Can you find a bearing for a very thin gearbox? A brass pinion turns between two walls, one aluminium and one stainless, each 1.5 mm thick with a 10 mm hole. Their inner faces are 5.8 mm apart.

From the middle between the walls, the pinion's teeth reach 2.1 mm each way. Its round journals, 7.98 mm in diameter, reach 4.3 mm. The teeth's root diameter is 15.5 mm. The next gearbox stands only 0.2 mm away, so nothing may stick out past a wall's outer face.

The pinion lifts a probe with 25 N at the teeth, 60 N at peak, at about 320 rpm in short moves. It has to be kept from rubbing on the walls sideways as well. No one will ever oil it. Each pinion has two bearings and a machine has eight pinions, so that's 3,200 a year.

No ball bearing fits in a 1.5 mm wall round an 8 mm journal, so it has to be a plain bush. Acetal runs dry on brass and turns fast from bar: one set-up, drilled and parted off.

The body is 1.4 mm long, which keeps it 0.1 mm inside the wall's outer face. At peak each bush carries 60 / cos 20° / 2 = 32 N. Over 8 × 1.4 mm that is about 3 MPa, fine for short moves.

A flange on the inner side, 12 mm across and 0.7 mm thick, guides the pinion sideways. Two flanges leave 4.4 mm for the 4.2 mm teeth, 0.1 mm on each side.

The outside is 10.04 mm, a light press in the 10 mm hole. The press can close the bore by nearly as much. I therefore bore it to 8.05 mm, so that about 0.03 mm of running play remains on the 7.98 mm journal.

The model, in CadQuery:

```python
"""Pinion bush. z = 0 is the wall's inner face, where the flange lies; z points outward through the wall."""

import cadquery as cq

PINION_BUSH, PINION_BUSH_FLANGE = (10, 8.05, 1.4), (12, 0.7)  # seat, bore and length; the flange's diameter and thickness; one bush in each wall

(seat_d, bore, long), (flange, t) = PINION_BUSH, PINION_BUSH_FLANGE
r = seat_d / 2 + 0.02

result = (
    cq.Workplane("XZ")
    .polyline([(bore / 2, -t), (flange / 2, -t), (flange / 2, 0), (r, 0), (r, long - 0.3), (r - 0.3, long), (bore / 2, long)])
    .close()
    .revolve(360, (0, 0), (0, 1))
)
```
